The bracket holds a 5 g camera behind the nose of a quadcopter and presses it forward onto the ring that seals its lens against rain. Distances ahead of the body's middle and heights above the ground, in mm, are these: the camera's holder is 14 square, centred at height 34.3, from 53.6 to 62 ahead; the sealing ring, of 1.5 cord, lies between it and a wall at 63.2, which the 12 mm lens passes through a 12.2 mm hole; and the frame has two flat pads at 61.3 ahead, through which M2.5 screws come from the front at 21 to each side and height 33, reaching 4.3 past the pads. A circuit board ends at 50 ahead, the camera's flat cable leaves backward at height 40, the floor is at height 27, and 2,000 brackets are needed a year.

The bracket sets how far the seal is squeezed, so it must be stiff and must stop on the frame. It is moulded in PA6 with 30 % glass. Its back plate is 1.8 mm thick, and two bosses 7.7 mm long meet the frame's pads. The camera's face then stands 1.2 mm from the wall, which squeezes the 1.5 mm cord by a fifth however hard the screws are turned.

Two side walls stand 14.2 mm apart and centre the 14 mm holder sideways; its height is set by the lens in the wall's hole, with 0.1 mm of play all round. A rib 1.2 mm thick ties each wall to its boss, against the bending that the seal's push causes in the plate.

The plate is 10 mm high and ends at height 38.6, under the cable, and its back stays 1.8 mm clear of the circuit board. The bosses have 3.5 mm holes for heat-set inserts, since a camera may be changed more than once. Every feature rises from the flat back, so the mould has no slides.

The part in build123d (millimetres):

```python
"""Camera bracket: z is the distance ahead of the body's middle, y the height above the ground."""

import math
from build123d import *

DRAFT = 1
LENS_Z = 34.3
FRONT_SCREWS = [(-21, 33), (21, 33)]
HOLDER = 14
HOLDER_Y = (62, 53.6)
BRACKET_FRONT = 61.3
BRACKET_HEIGHT = 10
RIB = 1.2


def block(x, y, z, draft=DRAFT, r=0):
    """A rib, pad or window: x and y hold at its root z[0], and it narrows toward z[1]."""
    wires = []
    for level, less in ((z[0], 0), (z[1], abs(z[1] - z[0]) * math.tan(math.radians(draft)))):
        wire = Wire.make_polygon([(x[i] + (less, -less)[i], y[j] + (less, -less)[j], level) for i, j in ((0, 0), (1, 0), (1, 1), (0, 1))])
        wires.append(wire.fillet_2d(r - less, wire.vertices()) if r else wire)
    return Solid.make_loft(wires, ruled=True)


def pin(at, d, z, draft=DRAFT):
    """A boss or a hole: d holds at its root z[0], and it narrows toward z[1]."""
    height, plane = abs(z[1] - z[0]), Plane((*at, z[0]), z_dir=(0, 0, z[1] - z[0]))
    if not draft:
        return Solid.make_cylinder(d / 2, height, plane)
    return Solid.make_cone(d / 2, d / 2 - height * math.tan(math.radians(draft)), height, plane)


def about(middle, size):
    return middle - size / 2, middle + size / 2


def insert_hole(at, d, z):
    """A drafted hole for a heat-set insert of thread d."""
    return pin(at, d + 1.04, z, 0.6)


back = (HOLDER_Y[1] - 1.8, HOLDER_Y[1])
with BuildPart() as bracket:
    add(block(about(0, 2 * FRONT_SCREWS[1][0] + 7.5), about(LENS_Z - 0.7, BRACKET_HEIGHT), back, r=3))
    add([pin(at, 6.8, (back[1], BRACKET_FRONT)) for at in FRONT_SCREWS])
    for s in (-1, 1):
        add(block(about(s * (HOLDER / 2 + 0.85), 1.5), about(LENS_Z - 0.7, BRACKET_HEIGHT - 1), (back[1], BRACKET_FRONT - 1), 0.6))
        add(block(sorted((s * (HOLDER / 2 + 1), s * (FRONT_SCREWS[1][0] - 2.5))), about(FRONT_SCREWS[1][1], RIB), (back[1], BRACKET_FRONT - 3), 0.6))
    add([insert_hole(at, 2.5, (BRACKET_FRONT, back[1])) for at in FRONT_SCREWS], mode=Mode.SUBTRACT)

result = bracket.part
```
